When our toy robot's leg swings 10° each way, this lever carries the movement up to the arm and head. Datum: the hip axis, at the robot's middle plane; x runs outward.

What it meets:
- Leg shaft: 7.6 mm with flats 5 mm apart facing front and back, ending at x 12; its shoulder is at x 16.75. A 2.3 by 6.5 mm screw, head 4.4 mm, holds the lever on from the inner end.
- Bearing rib: bore 8.2 mm, x 2 to 3.2. The room beyond the middle plane belongs to the other leg's lever.
- Head rocker: a 4 mm ball, 30.5 up, x 15.5.
- Arm crank: a 4 mm pin, x 12 to 17, 35.5 up, circling an axis 45 up.
- Plugs: their faces stand 7.8 ahead of the axis, 15 to 21 up, close on both sides of x 12.9 to 16.7.

A twisted head puts 15.5 N on the ball. One shape for both sides, 400,000 a year, greased.

Ball and pin both slide up and down the lever as it swings, so one open fork takes them: a slot 4.3 mm wide, 0.3 mm more than either. Acetal suits the sliding, and moulding suits the number. The piece is drawn along the hip axis, and it is symmetric front to back, so it turns round to serve the other leg.

The blade is 3 mm thick, from x 13.5 to 16.5. At full height the fork is 11 mm wide; carried down unchanged, it would reach about 9.3 mm forward at the stop, past the plugs' faces at 7.8 mm, with only 0.2 mm between them sideways. So the blade is waisted to 6.3 mm and clears them by more than half a millimetre. There the twist gives 15.5 N × 9.8 mm / 20 mm³ = 8 MPa.

The hub has a flatted socket for the shaft and runs on inward as an 8 mm journal through the rib, which gives the leg its second bearing. The screw head sits on a 1.5 mm floor inside the journal. The journal ends at x 1, clear of its twin.

The part in build123d (millimetres):

```python
"""Hip lever. The origin lies on the hip axis at the blade's inner face: x 0 here is x 13.5 in the brief."""

import math
from itertools import accumulate
from build123d import *

ROCKER_Z = 30.5
DRAFT = 0.7
LEAD_IN = 0.3
CLEAR = 2.6
WELL = 5
SEAT = 1.5
HIP_SHAFT = 8
HIP_FLATS = 5
HIP_END = 12
JOURNAL_D = 8
JOURNAL_END = 1
LEVER_X, LEVER_T, LEVER_LONG, FORK, PRONG = 13.5, 3, 42, 4.3, 3.4  # inner face, thickness and length; the fork's slot and prongs
LEVER_WAIST = (3, 8, 22, 4)  # it passes the plugs: half its width, the heights where it begins and where it is narrowest, and its radius there
SIDE_ON = Plane.YZ


def slope(degrees):
    return math.tan(math.radians(degrees))


def whole(half):
    """A symmetric outline from its right half, which runs upward."""
    return [*half, *((-u, v) for u, v in half[::-1] if u)]


def spread(outline, by):
    """A counter-clockwise outline, moved outward."""
    moved = []
    for before, here, after in zip(outline[-1:] + outline[:-1], outline, outline[1:] + outline[:1]):
        a, b = (Vector(here) - Vector(before)).normalized(), (Vector(after) - Vector(here)).normalized()
        out = Vector(a.Y + b.Y, -a.X - b.X) / max(1 + a.dot(b), 0.5)
        moved.append((here[0] + by * out.X, here[1] + by * out.Y))
    return moved


def prism(plane, outline, start, end, draft=DRAFT, smooth=False, corner=0):
    """The outline, true at start, drawn along the plane's normal to end and narrowing by the draft."""
    wires = []
    for level, points in ((start, outline), (end, spread(outline, -abs(end - start) * slope(draft)))):
        points = [plane.from_local_coords((u, v, level)) for u, v in points]
        if smooth:
            steps = [0, *accumulate(math.dist(a, b) for a, b in zip(outline, outline[1:] + outline[:1]))]
            wires.append(Wire([Edge.make_spline(points, periodic=True, parameters=steps)]))
        else:
            face = Face(Wire.make_polygon(points))
            wires.append((face.fillet_2d(corner, face.vertices()) if corner else face).outer_wire())
    return Solid.make_loft(wires, ruled=True)


def block(plane, u0, u1, v0, v1, start, end, draft=DRAFT, corner=0):
    (u0, u1), (v0, v1) = sorted((u0, u1)), sorted((v0, v1))
    return prism(plane, [(u0, v0), (u1, v0), (u1, v1), (u0, v1)], start, end, draft, corner=corner)


def pins(plane, spots, start, end, d, draft=DRAFT):
    """Round pins along the plane's normal, d across at their end and thicker toward their start."""
    long, way = abs(end - start), plane.z_dir * math.copysign(1, end - start)
    bases = [Plane(plane.from_local_coords((u, v, start)), x_dir=plane.x_dir + plane.y_dir * 0.3, z_dir=way) for u, v in spots]
    return [Solid.make_cone(d / 2 + long * slope(draft), d / 2, long, base) if draft else Solid.make_cylinder(d / 2, long, base) for base in bases]


def common(first, *others):
    """What the shapes share."""
    with BuildPart() as shared:
        add(first)
        for other in others:
            add(other, mode=Mode.INTERSECT)
    return shared.part


def flatted(d, across, start, end):
    """A shaft end with two flats, along x; its sizes are those at its end."""
    return common(pins(SIDE_ON, [(0, 0)], start, end, d, 1), block(SIDE_ON, -across / 2, across / 2, -d, d, end, start, -1))


half, root, floor = FORK / 2 + PRONG, ROCKER_Z - 1, HIP_END - LEVER_X
waist, begins, narrowest, radius = LEVER_WAIST
with BuildPart() as lever:
    with BuildSketch(SIDE_ON) as blade:
        Polygon(whole([(half - 0.5, 0), (half - 0.5, begins), (waist, narrowest), (half, root - 3), (half, LEVER_LONG), (FORK / 2 + 0.6, LEVER_LONG), (FORK / 2, LEVER_LONG - 1.2), (FORK / 2, root)]), align=None)
        fillet(blade.vertices().filter_by_position(Axis.Y, narrowest - 1, narrowest + 1), radius)
        with Locations((0, root)):
            Circle(FORK / 2, mode=Mode.SUBTRACT)
    extrude(amount=LEVER_T)
    add(pins(SIDE_ON, [(0, 0)], LEVER_T + 0.2, floor - SEAT, 11.6))
    add(pins(SIDE_ON, [(0, 0)], floor - 1, JOURNAL_END - LEVER_X, JOURNAL_D))
    chamfer(lever.edges().group_by(Axis.X)[0], LEAD_IN)
    add(pins(SIDE_ON, [(0, 0)], -LEVER_X, floor - SEAT, WELL), mode=Mode.SUBTRACT)
    add(flatted(HIP_SHAFT - 0.34, HIP_FLATS + 0.06, LEVER_T + 1, floor), mode=Mode.SUBTRACT)
    add(pins(SIDE_ON, [(0, 0)], 1, floor - 3, CLEAR, 0), mode=Mode.SUBTRACT)

result = lever.part
```
